We need 400 a year of a block that joins a slanted landing skid to the flat underside of a drone's lower deck. The origin is on a spacer's axis at that underside, x outboard, y forward, z up, in mm.
- An M3 button screw (head 5.7 wide) comes up the axis from below, through block and deck, into the spacer.
- The deck's outer edge slants inward toward the rear, from x = 3.15 beside the axis to x = 1.8 at y = −10.
- The skid is a flat 3 mm frame. Its inner face leans 28° from the vertical and meets the floor at x = 16.9, z = −33. Its top edge on that face is at x = 1.4, z = −3.9.
- An M3 screw square to that face holds the skid at y = −10, z = −8.7, with its head on the block's side.
- A hard landing pushes up with 12 N at the floor end of the skid.
- A propeller sweeps just above the deck's underside, so nothing may rise past it.
- It gets grass, grit and knocks.

The shape is a wedge: a flat top against the deck and a 28° seat for the skid. Two screw axes at an angle, each with a head pocket, suit printing, and 400 a year don't repay a mould. Sintered PA12 is tough, and nearly as strong across its layers as along them.

A shoulder, 2.4 mm wide, sits over the skid's top edge, so a landing pushes on the shoulder and not only on the skid screw.

The foot also tries to tip the block about the deck's slanting edge, since the block reaches past it. Square to that edge, the axis is 3.1 mm away and the foot, taken at y = −10, is 15 mm away. The deck screw then holds 12 × 15 / 3.1 = 58 N, which is light for M3.

There is 2 mm of floor under the deck screw's head and 2.8 mm under the skid screw's. Both pockets are 6.4 mm wide. The deck screw's pocket is open below for the key. Round the skid screw, the inner lower corner is cut away.

The part in build123d (millimetres):

```python
"""Right skid block."""

import math
from build123d import *

BELLY = 33
M3_PRINTED = 3.4
ROOT_X = 18.5
EAR_R = 3.5
SKID_X = 35.4
SPLAY = 28
LEG_H = 33
LEG_SCREW_H = 27.5
LEG_OFFSET, SEAT_END = 10, 5.5  # the skid screws lie toward the middle, clear of the lower propellers
BLOCK_W, BLOCK_H = 9, 12.4
BLOCK_FLOOR, BLOCK_WALL, BLOCK_HEEL, HEAD_BORE = 2, 2.8, 3, 6.4


def outline(corners):
    """A polygon of (x, y, radius) corners."""
    area = sum(a[0] * b[1] - b[0] * a[1] for a, b in zip(corners, corners[1:] + corners[:1]))
    with BuildSketch() as sketch:
        Polygon(*[c[:2] for c in corners[:: 1 if area > 0 else -1]], align=None)
        for x, y, radius in corners:
            if radius:
                fillet(sketch.vertices().sort_by_distance((x, y, 0))[0], radius)
    return sketch.sketch


def skid_plane(side, zero=Vector()):
    """The skid's inner face: x along the body, z outward."""
    a = math.radians(SPLAY)
    return Plane(origin=Vector(side * SKID_X, 0, 0) - zero, x_dir=(0, side, 0), z_dir=(side * math.cos(a), 0, math.sin(a)))


side = 1

face, cosine = skid_plane(1, Vector(ROOT_X, 0, BELLY)), math.cos(math.radians(SPLAY))
point = lambda up, out=0: face.from_local_coords((0, up, out))
foot, shoulder = point((BELLY - BLOCK_H) / cosine), point(LEG_H)
lip = point(LEG_H, (EAR_R - shoulder.X) / cosine)
wedge = [(-BLOCK_W / 2, 0, 0), (-BLOCK_W / 2, -BLOCK_H, 0), (foot.X, foot.Z, 0), (shoulder.X, shoulder.Z, 0), (shoulder.X, 0, 0)]
screw = Plane(origin=face.from_local_coords((-LEG_OFFSET, LEG_SCREW_H, -BLOCK_WALL)), z_dir=face.z_dir)
with BuildPart() as block:
    with BuildSketch(Plane.XZ.offset(-BLOCK_W / 2)):
        add(outline(wedge))
    extrude(amount=BLOCK_W / 2 + LEG_OFFSET + SEAT_END)
    with BuildSketch(Plane.XZ.offset(BLOCK_W / 2)):
        Polygon((-BLOCK_W / 2, -2 * BLOCK_FLOOR), (-BLOCK_W / 2, -BLOCK_H), (foot.X - BLOCK_HEEL, -BLOCK_H), align=None)
    extrude(amount=LEG_OFFSET + SEAT_END, mode=Mode.SUBTRACT)
    with BuildSketch(Plane.XZ):
        Polygon((shoulder.X, shoulder.Z), (lip.X, lip.Z), (EAR_R, 0), (shoulder.X, 0), align=None)
    extrude(amount=LEG_OFFSET + SEAT_END)
    with BuildSketch():
        Circle(EAR_R)
    extrude(amount=-BLOCK_FLOOR)
    with BuildSketch(Plane.XY.offset(-BLOCK_FLOOR)), Locations((BLOCK_W / 2, 0)):
        SlotCenterToCenter(BLOCK_W, HEAD_BORE)
    extrude(amount=-BLOCK_H, mode=Mode.SUBTRACT)
    Hole(M3_PRINTED / 2)
    with BuildSketch(screw):
        Circle(M3_PRINTED / 2)
    extrude(amount=2 * BLOCK_WALL, mode=Mode.SUBTRACT)
    with BuildSketch(screw):
        Circle(HEAD_BORE / 2)
    extrude(amount=-BLOCK_H, mode=Mode.SUBTRACT)
    if side < 0:
        mirror(about=Plane.YZ, mode=Mode.REPLACE)

result = block.part
```
